One lever of a vehicle's lift has a rod on either side of it, and a single pin must carry all three. From the outside inward they are a 12 mm tie rod, the 15 mm lever and a 12 mm connecting rod; with bush collars and play the stack is 42.2 mm thick. Both rods turn on the pin in PTFE-lined bushes of 16 mm bore, rocking 30 degrees each way, and the lever's hole is 16 mm. The connecting rod pulls with up to 3.5 kN, the tie rod the other way with up to 3.4 kN. The pin goes in from the outside and must come out again for service. Yearly need: 800.

Lined bushes last only on a hard, smooth pin, so I turn it from 16MnCr5, case-harden it and grind it to 15.97 mm, which gives the bushes running play.

The worst bending is at the lever's face, 7.3 mm from the middle of the connecting rod: 3500 × 7.3 / 400 mm³ = 64 MPa. A tough core under the hard case carries that easily.

A head, 22 mm across and 3 mm thick, stops the pin on the outside. At the inner end a groove of 15.2 mm, 1.1 mm wide, takes a standard circlip for a 16 mm shaft. It starts exactly 42.2 mm behind the head, past the last rod, so the notch lies where the pin is not bent. Another 2.4 mm of pin stands behind it, with a lead-in that helps the pin through the bushes.

CAD program (build123d, mm):

```python
"""Double pin."""

from build123d import *

BELL_THICK = 15
LINK_THICK = 12
PIN_D = 16
PLAY = 0.3
F7 = 0.03


def outline(points):
    with BuildSketch() as face:
        with BuildLine():
            Polyline(*points, close=True)
        make_face()
    return face.sketch


def turned(points, mode=Mode.ADD):
    """Revolves a half section of (radius, z) points."""
    revolve(Plane.XZ * outline(points), Axis.Z, mode=mode)


def stepped(*steps, lead=0.5):
    """The half section of a shaft of (diameter, up to z) steps, with a lead-in at both ends."""
    points, z = [], 0
    for d, top in steps:
        points += [(d / 2, z), (d / 2, top)]
        z = top
    (first, _), (last, _) = points[0], points[-1]
    return [(0, 0), (first - lead, 0), (first, lead), *points[1:-1], (last, z - lead), (last - lead, z), (0, z)]


PIN_HEAD, PIN_GROOVE = (22, 3), (15.2, 1.1)  # groove to DIN 471
LINK_GRIP = BELL_THICK + LINK_THICK + 1 + 2 * PLAY
DOUBLE_GRIP = 2 * LINK_GRIP - BELL_THICK


def pin_section(grip, groove=True):
    head, d = PIN_HEAD[1], PIN_D - F7
    recess = [(d, head + grip), (PIN_GROOVE[0], head + grip + PIN_GROOVE[1])] if groove else []
    return stepped(PIN_HEAD, *recess, (d, head + grip + 3.5))


grip = DOUBLE_GRIP

with BuildPart() as part:
    turned(pin_section(grip))

result = part.part
```
